This is the lower wall of a robot vacuum's front bumper. Sizes are from the body's vertical axis, with heights from the floor. It covers the front half at 160 mm radius from 15 mm up, and carries a bonded window from 46 mm. A strip below it, 15 to 18 mm high and out to 157.7 mm radius, takes five 2.2 mm screws at 153 mm radius, at 0, ±36 and ±71° from straight ahead.

The bumper moves back 4 mm and swings 0.75° each way. The body behind has a radius of 151.5 mm, with a flange whose underside is 31 mm up and a slot 6.1 mm wide at the nose. At 52 mm either side and 38.5 mm up, a spring of 4.6 mm inner diameter presses from an abutment 129 mm ahead of the axis, which has a slot 3.4 mm wide, open upward from a height of 36.5 mm. Behind each, an optical beam 119 mm ahead, in a 4 mm slot, must be cut after 2 mm. The 3.2 kg robot hits furniture at 0.3 m/s; 50,000 a year.

A hit carries ½ × 3.2 × 0.3² = 0.14 J, far more than the light springs absorb, so the wall has to land on the body. Two ribs, 2 mm thick and at 45° either side, do that after 4 mm of travel.

I mould the wall in ABS, which is tough and bonds well to the window. It thins from 3.3 mm just above the strip to about 2.3 mm at the top, where a lap 1.5 mm high locates the window. Everything is drawn along the height, so no slides are needed.

Four screw bosses end 0.3 mm under the flange. The fifth, at the nose, is the guide: 5.6 mm wide in the 6.1 mm slot, which leaves the bumper free to swing. Each spring sits on a shoulder 147 mm ahead of the axis. A flag 1.8 × 3.4 mm, 3.8 mm across its corners, runs through the coil, guides it and ends 2 mm short of the beam.

CAD program (FreeCAD, mm):

```python
"""Bumper."""

import math
import FreeCAD as App
import Part
from FreeCAD import Vector

BODY_R = 160
WALL = 3
DRAFT = 1  # degrees
LONG_DRAFT = 0.6  # on deep walls and in bores
SPLIT = 34  # chassis meets top shell
FRONT_R = 151.5  # body behind the bumper
FLANGE_Z = SPLIT - WALL
SMALL = 2.2
SMALL_PILOT = 1.7
BUMPER_Z = 15
GLASS_Z0 = 46
LAP = 1.5
BUMPER_END = (145, -3.5), (170, 5)
STROKE = 4
GUIDE_Y = -148.6
GUIDE_W = 5.6
STOP_ANGLE, STOP_T = 45, 2  # ribs on which it lands on the chassis, sliding or swinging
STRIP_R1 = 157.7
STRIP_SCREW_R = 153
STRIP_ANGLES = (-71, -36, 0, 36, 71)
FLAG_X = 52
FLAG_Z = 38.5
FLAG_T = 1.8
FLAG_H = 3.4
SEAT_Y = -147
GATE_Y = -119
FLAG_GAP = 2


def closed(half):
    """A symmetric outline from its corners on the +x side."""
    return [*half, *[(-x, y) for x, y in reversed(half) if x]]


def step(point, length, angle):
    return point[0] + length * math.cos(math.radians(angle)), point[1] + length * math.sin(math.radians(angle))


def heading(a, b):
    return math.degrees(math.atan2(b[1] - a[1], b[0] - a[0]))


def lean(height, angle=LONG_DRAFT):
    return height * math.tan(math.radians(angle))


def level(corners, z):
    return [Vector(x, y, z) for x, y in corners]


def grown(corners, distance):
    """An anticlockwise polygon with its sides moved outward."""
    moved = []
    for k, corner in enumerate(corners):
        a = math.radians(heading(corners[k - 1], corner) - 90)
        b = math.radians(heading(corner, corners[(k + 1) % len(corners)]) - 90)
        scale = distance / (1 + math.cos(a - b))
        moved.append((corner[0] + scale * (math.cos(a) + math.cos(b)), corner[1] + scale * (math.sin(a) + math.sin(b))))
    return moved


def block(first, last):
    """A solid with flat sides between two outlines with matching corners."""
    loops = [first[::-1], last]
    for k in range(len(first)):
        loops.append([first[k - 1], first[k], last[k], last[k - 1]])
    faces = [Part.Face(Part.makePolygon(loop + loop[:1])) for loop in loops]
    return Part.Solid(Part.Shell(faces))


def sector(centre, r, start, sweep, z0, z1, angle):
    """A slice of a round boss with radius r at its top z1; it widens down to z0."""
    base = Vector(centre[0], centre[1], z0)
    cone = Part.makeCone(r + lean(z1 - z0, angle), r, z1 - z0, base, Vector(0, 0, 1), sweep)
    return cone.rotated(base, Vector(0, 0, 1), start)


def hull(discs, z0, z1, angle):
    """A band stretched round discs (centre, radius) at z1, which are given anticlockwise; it widens down to z0."""
    pairs = list(zip(discs, discs[1:] + discs[:1]))
    normals = [heading(a, b) - math.degrees(math.acos((ra - rb) / math.dist(a, b))) for (a, ra), (b, rb) in pairs]
    outlines = []
    for wider in (lean(z1 - z0, angle), 0):
        corners = []
        for ((a, ra), (b, rb)), normal in zip(pairs, normals):
            corners += [a, step(a, ra + wider, normal), step(b, rb + wider, normal)]
        outlines.append(corners)
    core = block(level(outlines[0], z0), level(outlines[1], z1))
    ends = [sector(a, ra, normals[k - 1], (normals[k] - normals[k - 1]) % 360, z0, z1, angle) for k, (a, ra) in enumerate(discs)]
    return core.multiFuse(ends).removeSplitter()


def guide(z0, z1, angle):
    """The middle boss, with its two front corners rounded."""
    r = 0.6
    cx, cy = GUIDE_W / 2 - r, GUIDE_Y - r
    sharp = closed([(1.5, -inner - 0.8), (GUIDE_W / 2, -STRIP_SCREW_R - 1), (GUIDE_W / 2, GUIDE_Y)])
    outlines = []
    for wider in (lean(z1 - z0, angle), 0):
        half = grown(sharp, wider)[:3]
        x, y = half[2]
        outlines.append(closed([half[0], half[1], (x, cy), (cx, cy), (cx, y)]))
    core = block(level(outlines[0], z0), level(outlines[1], z1))
    rounds = [sector((cx, cy), r, 0, 90, z0, z1, angle), sector((-cx, cy), r, 90, 90, z0, z1, angle)]
    return core.multiFuse(rounds).removeSplitter()


def turned(section):
    """Revolves a section of (radius, z) corners about z, with its seam to the rear."""
    points = [Vector(0, r, z) for r, z in section]
    return Part.Face(Part.makePolygon(points + points[:1])).revolve(Vector(0, 0, 0), Vector(0, 0, 1), 360)


def front_ring(section, z0, z1):
    """The part of a turned ring that belongs to the bumper; its ends are drafted from z0 to z1."""
    (x0, y0), (x1, y1) = BUMPER_END
    corners = closed([(x1, -x1), (x1, y1), (x0 - 25, y0 - (y1 - y0) * 25 / (x1 - x0))])
    return turned(section).common(block(level(corners, z0), level(grown(corners, -lean(z1 - z0)), z1)))


def skin(z):
    """Radius of the bumper's outside."""
    return BODY_R - lean(z - BUMPER_Z, DRAFT)


def strip_screws():
    return [step((0, 0), STRIP_SCREW_R, angle - 90) for angle in STRIP_ANGLES]


seat, top = BUMPER_Z + WALL, GLASS_Z0
inner = BODY_R - WALL - 0.3
ring = front_ring([(STRIP_R1 + 0.3, BUMPER_Z), (BODY_R, BUMPER_Z), (skin(top), top), (skin(top) - 1.3, top), (skin(top) - 1.35, top + LAP), (inner + lean(top + LAP - seat, DRAFT), top + LAP),
                   (inner, seat), (STRIP_R1 + 0.2, seat)], BUMPER_Z - 1, top + 2)
parts = []

# bosses for the strip; they reach under the chassis flange
for at in strip_screws()[:2] + strip_screws()[3:]:
    out = heading((0, 0), at)
    parts.append(hull([(at, 2.4), (step(at, 3.2, out), 1.4)], seat, FLANGE_Z - 0.3, LONG_DRAFT))
    parts.append(hull([(at, 0.8), (step(at, -3, out), 0.7)], seat, FLANGE_Z - 0.3, LONG_DRAFT))

# the middle boss is the guide; and the two stop ribs
parts.append(guide(seat, SPLIT - 0.2, 0.5))
tip = FRONT_R + STROKE * math.cos(math.radians(STOP_ANGLE)) + STOP_T / 2
for side in (-1, 1):
    discs = [(step((0, 0), r, side * STOP_ANGLE - 90), STOP_T / 2) for r in (tip, inner + 0.1)]
    parts.append(hull(discs, seat, SPLIT - 0.2, 0.5))

# flags, which also guide the springs
low, high, root = FLAG_Z - FLAG_H / 2, FLAG_Z + FLAG_H / 2, SEAT_Y - 2.3
profile = [(root, seat), (SEAT_Y - 0.2, seat), (SEAT_Y, low), (GATE_Y - FLAG_GAP, low), (GATE_Y - FLAG_GAP - 0.05, high), (SEAT_Y, high), (SEAT_Y - 0.05, high + 3), (root, high + 3)]
for side in (-1, 1):
    left, right = [[Vector(side * FLAG_X + way * (FLAG_T / 2 - lean(z - FLAG_Z, 0.5)), y, z) for y, z in profile] for way in (-1, 1)]
    parts.append(block(left, right))

bumper = ring.multiFuse(parts).removeSplitter()

bores = []
for x, y in strip_screws():
    bores.append(Part.makeCylinder(SMALL_PILOT / 2, 6, Vector(x, y, seat)))
    depth = SPLIT - seat - 6
    bores.append(Part.makeCone((SMALL + 0.2) / 2, (SMALL + 0.2) / 2 + lean(depth), depth, Vector(x, y, seat + 6)))
for bore in bores:
    bumper = bumper.cut(bore)

result = bumper
Part.show(result)
```
